A robot measures its travel with a small free wheel pressed to the floor. This arm carries that wheel's encoder. All positions are from the arm's pivot, 24 mm above the floor.

The pivot is a bronze journal, 5.96 mm across and 9 mm long between shoulders. The encoder's axis is 60 mm ahead, level with the pivot when the 48 mm wheel stands on the floor. The encoder has a 30 mm body, a 12 mm pilot, and two M3 threads 11 mm above and below its axis.

A spring hangs from a fixed point 25 mm behind and 60 mm above the pivot. It is 56 mm long as fitted and pulls about 3 N. The fixed leg carries a 4 mm stop pin 25 mm ahead, level with the pivot.

The wheel must rise at least 14 mm and drop at least 3 mm, then be stopped. Four are made yearly.

All the interfaces lie in one plane, so a flat lever does the job. It is cut by laser from 8 mm 6061-T6; the pivot, thread and screw holes are finished in a jig. On the 9 mm journal, 8 mm leaves 1 mm of end play and still guides the arm well.

A tapped M4 hole 25 mm behind the pivot takes the spring's post. The spring then presses the wheel down with 3 × 25/60 = 1.25 N, besides the encoder's weight.

The fixed pin runs in a curved slot at 25 mm radius, 8 mm wide. Its ends allow 16° up and 4.5° down, or 16.5 mm and 4.7 mm at the wheel. The slot runs past the lower edge of the 16 mm wide lever, so the outline bulges there to keep 4 mm of metal.

At the encoder the lever widens to a 32 mm disc, with a 12.3 mm hole for the pilot and two 3.4 mm screw holes.

The model, in build123d:

```python
"""Trailing arm."""

import math
from build123d import *

def sin(degrees):
    return math.sin(math.radians(degrees))


def cos(degrees):
    return math.cos(math.radians(degrees))


def ring(radius, count, start=0, centre=(0, 0)):
    """Points on a bolt circle."""
    return [(centre[0] + radius * cos(start + 360 * k / count), centre[1] + radius * sin(start + 360 * k / count)) for k in range(count)]


CLEAR = {2: 2.4, 3: 3.4, 4: 4.5, 5: 5.5}
LINK_W = 16
LINK_T = 8
PIVOT_D = 6
TRAIL = 60
SPRING_S = -25
TRAIL_STOP_S, TRAIL_STOP_D, TRAIL_RANGE = 25, 8, (-4.5, 16)  # the arm's travel between its stops, in degrees down and up
ENCODER_D = 30
ENCODER_PILOT_D = 12
ENCODER_SCREWS = ring(11, 2, 90, (TRAIL, 0))


def holes(points, d):
    """Round holes in the sketch that is being drawn."""
    with Locations(*points):
        Circle(d / 2, mode=Mode.SUBTRACT)


play = math.degrees((TRAIL_STOP_D - 4) / 2 / TRAIL_STOP_S)
slot = CenterArc((0, 0), TRAIL_STOP_S, play - TRAIL_RANGE[1], TRAIL_RANGE[1] - TRAIL_RANGE[0] - 2 * play)
with BuildPart() as part:
    with BuildSketch():
        with Locations(slot @ 0):
            Circle(LINK_W / 2)
        with Locations(((TRAIL + SPRING_S) / 2, 0)):
            SlotCenterToCenter(TRAIL - SPRING_S, LINK_W)
        with Locations((TRAIL, 0)):
            Circle(ENCODER_D / 2 + 1)
        holes([(0, 0)], PIVOT_D)
        holes([(SPRING_S, 0)], 4)
        SlotArc(slot, TRAIL_STOP_D, mode=Mode.SUBTRACT)
        holes([(TRAIL, 0)], ENCODER_PILOT_D + 0.3)
        holes(ENCODER_SCREWS, CLEAR[3])
    extrude(amount=LINK_T)

result = part.part
```
